The last axis of a robot's wrist has its motor inside the tilting body and its reducer in front. One part must hold both in line and close the body.

Positions are from the body's front face:
- Body: 58 mm bore, six M3 threads on a 65 mm circle.
- Motor: face 8 mm behind, pilot 30 mm, four M3 screws on 46 mm that come from behind.
- Reducer: 48 mm across, from 2 to 25 mm ahead, four M3 threads on 41 mm in its back. A coupling 16 mm across joins it to the motor.
- Shaft seal: 38 × 48 × 5 mm, directly in front of the reducer.
- The turning tool flange, 56 mm across, starts 34 mm ahead, and its 50 mm neck 31.5 mm ahead.

The load is 177 N at 164 mm ahead, with 23 N m of twist. Water jets reach the outside. Yearly need: 200.

Motor and reducer share a shaft line, so their two seats must be true to each other. I turn the part from 6061-T6 bar. The motor's 30 mm bore runs right through the 10 mm web, so it and the reducer's 48 mm bore can be finished in one chucking from the front. The seal sits in the same 48 mm bore.

The web takes screws from both units: four M3 threads for the motor, and four sunk holes for the reducer's screws, turned 45° from them.

A 73 mm collar, 8 mm thick, bolts to the body with six sunk M3 heads. Behind it a spigot with an O-ring seals the body's bore. In front, the tube is 56 mm outside with a 4 mm wall. At its root 177 N × 156 mm gives about 3.5 MPa, so the flange's diameter sets the size. A notch in the front edge marks zero.

The model, in FreeCAD:

```python
"""Nose. z runs forward along the last axis from the wrist's centre; the body's front face lies at z = 86."""

import math
import FreeCAD as App
import Part
from FreeCAD import Vector


def circle_of(count, diameter, first=0):
    turns = [math.radians(first + 360 * k / count) for k in range(count)]
    return [(diameter / 2 * math.cos(t), diameter / 2 * math.sin(t)) for t in turns]


LEAD = 0.5  # lead-in chamfer
PLAY = 0.04
GROOVE_DEPTH = 1.55
GROOVE_WIDTH = 2.65
PITCH = {3: 0.5}
CLEAR = {3: 3.4}
MOTOR_40 = dict(pilot=30, pcd=46, screw=3)
MARK = dict(width=2, edge=4)  # two zero marks meet across each joint in the upright, stretched pose
BODY_END = 86
BODY_BORE = 58
COLLAR_D, COLLAR_END, NOSE_D, NOSE_END, NOSE_PCD, M3_SINK = 73, 94, 56, 117, 65, 3.3
MOTOR_6_FACE = 78
NOSE_RING_AT = 82
WAVE_14 = dict(d=48, back=88, pcd=41)


def drilled(points, d, start, end):
    """One cylinder at each point, from start to end along z."""
    return [Part.makeCylinder(d / 2, abs(end - start), Vector(x, y, min(start, end))) for x, y in points]


def tapped(points, d, start, end):
    """A blind thread is drilled three pitches deeper."""
    deeper = end + math.copysign(3 * PITCH[d], end - start)
    return drilled(points, d, start, end) + drilled(points, d - PITCH[d], start, deeper)


def edge_mark(face, r):
    """A notch in the outer edge of a joint's face."""
    return Part.makeCylinder(MARK["width"] / 2, MARK["edge"] + 1, Vector(r, 0, face - MARK["edge"]))


def broken(section, edge=LEAD):
    """A half section with its outside corners chamfered where it names them: (radius, z, True)."""
    corners = [Vector(p[0], 0, p[1]) for p in section]
    points = []
    for k, p in enumerate(section):
        corner = corners[k]
        if len(p) == 3:
            for q in (corners[k - 1], corners[(k + 1) % len(corners)]):
                points.append(corner + (q - corner).normalize() * edge)
        else:
            points.append(corner)
    return points


NOSE_POINTS = circle_of(6, NOSE_PCD)
NOSE_FRONT = (drilled(NOSE_POINTS, CLEAR[3], COLLAR_END, BODY_END)
              + drilled(NOSE_POINTS, 6, COLLAR_END, COLLAR_END - M3_SINK))
WAVE_POINTS = circle_of(4, WAVE_14["pcd"])
NOSE_BACK = (tapped(circle_of(4, MOTOR_40["pcd"], 45), MOTOR_40["screw"], MOTOR_6_FACE, MOTOR_6_FACE + 6.5)
             + drilled(WAVE_POINTS, CLEAR[3], MOTOR_6_FACE, WAVE_14["back"])
             + drilled(WAVE_POINTS, 6, MOTOR_6_FACE, MOTOR_6_FACE + M3_SINK))
NOSE_MARK = edge_mark(NOSE_END, NOSE_D / 2)

SPIGOT_R = (BODY_BORE - PLAY) / 2
GROOVE_R = BODY_BORE / 2 - GROOVE_DEPTH
NOSE_GROOVE = [
    (SPIGOT_R, NOSE_RING_AT - GROOVE_WIDTH / 2),
    (GROOVE_R, NOSE_RING_AT - GROOVE_WIDTH / 2),
    (GROOVE_R, NOSE_RING_AT + GROOVE_WIDTH / 2),
    (SPIGOT_R, NOSE_RING_AT + GROOVE_WIDTH / 2),
]
NOSE_SECTION = broken([
    (MOTOR_40["pilot"] / 2, MOTOR_6_FACE, True),
    (SPIGOT_R, MOTOR_6_FACE, True),
    *NOSE_GROOVE,
    (SPIGOT_R, BODY_END),
    (COLLAR_D / 2, BODY_END, True),
    (COLLAR_D / 2, COLLAR_END, True),
    (NOSE_D / 2, COLLAR_END),
    (NOSE_D / 2, NOSE_END, True),
    (WAVE_14["d"] / 2, NOSE_END, True),
    (WAVE_14["d"] / 2, WAVE_14["back"]),
    (MOTOR_40["pilot"] / 2, WAVE_14["back"]),
])

profile = Part.Face(Part.makePolygon(NOSE_SECTION + [NOSE_SECTION[0]]))
nose = profile.revolve(Vector(0, 0, 0), Vector(0, 0, 1), 360)

result = nose.cut(NOSE_FRONT + NOSE_BACK + [NOSE_MARK]).removeSplitter()
Part.show(result)
```
